The thumb aims a phone gimbal with a small joystick, whose bare stem needs a cap. All heights are from the stem's pivot.

- Stem: 2.4 mm round, ends at 8.2 mm, tilts 12° every way and centres itself.
- Panel face: at 4.9 mm. Round the stem it has a dish 15.8 mm across, which is 0.5 mm deep near its edge and 1.0 mm deep at a central hole of 9 mm.
- The cap must not touch the panel at full tilt.
- The nearest other control begins 9.7 mm from the upright stem's axis.
- The thumb pushes sideways and must not slip off.
- Handled daily, dry, up to 40 °C.
- Quantity: 50,000 a year.

At full tilt the cap's lower rim decides its size. With the underside 6.2 mm above the pivot and a rim radius of 5.65 mm, 12° of tilt brings the rim down to 6.2 cos 12° - 5.65 sin 12° = 4.9 mm. That is level with the panel face, but the rim is then over the dish and still has about 0.6 mm of air.

The cap is moulded in PC-ABS, a round piece 11.3 mm across and 3.5 mm high. Its side slopes in above a short upright rim. The top is hollowed by 0.4 mm inside a raised edge, so the thumb can push sideways without sliding off.

A blind hole 2.55 mm across and 2 mm deep takes the stem's end. It leaves 0.075 mm all round for glue, and 1.1 mm of plastic above the stem. All faces draw one way, so the mould needs no slides.

CAD program (OpenSCAD, mm):

```openscad
// Joystick cap. z = 0 is its underside, 6.2 mm above the stem's pivot; z runs up to the thumb.

$fn = 96;

stem_d = 2.55;
stem_depth = 2;
eps = 0.01;

module cap() {
    difference() {
        rotate_extrude()
            polygon([[0, 0], [5.65, 0], [5.6, 1.2], [4.1, 3.5], [3.5, 3.5], [2.8, 3.1], [0, 3.1]]);
        translate([0, 0, -eps])
            cylinder(d = stem_d, h = stem_depth + eps);
    }
}

cap();
```
